- For a 22,990 rpm spindle motor, 300 a year: the part that draws the rotor core up its shaft taper, holds it there, and forms the shoulder for the tail bearing.
- Datum: the core's rear face; distances run backward.
- Core: bore 8.2 mm at this face. A copper end ring, 13 mm bore and 2 mm thick, lies on it.
- Shaft: thread M8 x 0.75 from 0 to 8 mm, groove to 9.5 mm, then a 7.008 mm journal.
- Tail bearing: pressed on the journal, front face at 17 mm; inner ring 11.2 mm outside, with a seal beyond it.
- Drawing up takes an estimated 4.7 kN.
- At service the part must push the tail bearing off the journal.
- The assembled rotor is trim-balanced to G1 by spots ground on this part, among others.

What the neighbours ask for is a long nut, 17 mm from the core to the bearing. I turn it from 42CrMo4, cutting thread, pilot bore and outside in one chucking, and grind both ends parallel. The rotor and the bearing then both sit square.

A thread alone centres poorly, so the last 5 mm are bored to 7.03 mm and run on the tail journal. The nut weighs about 8.5 g. With about 0.011 mm of offset, that is 0.09 g mm, small enough to trim out.

The body is 12 mm across. It passes inside the end ring and presses on the core itself, so the brazed cage carries none of the 4.7 kN. The shaft's thread would shear at 7.2 mm, where it fills about three quarters of the length, so it sees about 4,700 / (0.75 x π x 7.2 x 7.5) = 37 MPa, little for the shaft's nitriding steel, 31CrMoV9.

At the bearing a 10 mm face, 0.5 mm proud, touches only the inner ring and clears the seal. Two flats, 10 mm across and 4.5 mm long, let a spanner back the nut off, which pushes the bearing from its journal.

The model, in build123d:

```python
"""Rotor nut. It runs true on the tail journal, and is the tail bearing's shoulder."""

from build123d import *

HOUSING_L = 76
SPIGOT_L = 3
PITCH = 0.75
TAIL_BEARING = (7, 19, 6, 3)  # 607: bore, outside, width, and ball as drawn
SLIP = 0.03
NUT_FACE_L = 0.5
ROTOR_NUT_D, ROTOR_NUT_FACE, ROTOR_NUT_FLATS, ROTOR_NUT_FLATS_L = 12, 10, 10, 5
ROTOR_NUT_TAP, ROTOR_NUT_CORE_L = 10, 12
TAIL_D = TAIL_BEARING[0]
TAIL_THREAD = 8
STACK_L = 40
STACK_X = 16
ROTOR_NUT_X = STACK_X + STACK_L
TAIL_X = HOUSING_L - SPIGOT_L
UP = (Align.CENTER, Align.CENTER, Align.MIN)
DOWN = (Align.CENTER, Align.CENTER, Align.MAX)
ROTOR_NUT_L = TAIL_X - ROTOR_NUT_X

with BuildPart() as nut:
    Cylinder(ROTOR_NUT_D / 2, ROTOR_NUT_L - NUT_FACE_L, align=UP)
    with Locations((0, 0, ROTOR_NUT_L)), GridLocations(0, ROTOR_NUT_FLATS + ROTOR_NUT_D, 1, 2):
        Box(ROTOR_NUT_D, ROTOR_NUT_D, ROTOR_NUT_FLATS_L, align=DOWN, mode=Mode.SUBTRACT)
    Cylinder(ROTOR_NUT_FACE / 2, ROTOR_NUT_L, align=UP)
    with Locations(-Plane.XY):
        CounterBoreHole((TAIL_THREAD - PITCH) / 2, TAIL_THREAD / 2, ROTOR_NUT_TAP, ROTOR_NUT_CORE_L)
    Hole((TAIL_D + SLIP) / 2)

result = nut.part
```
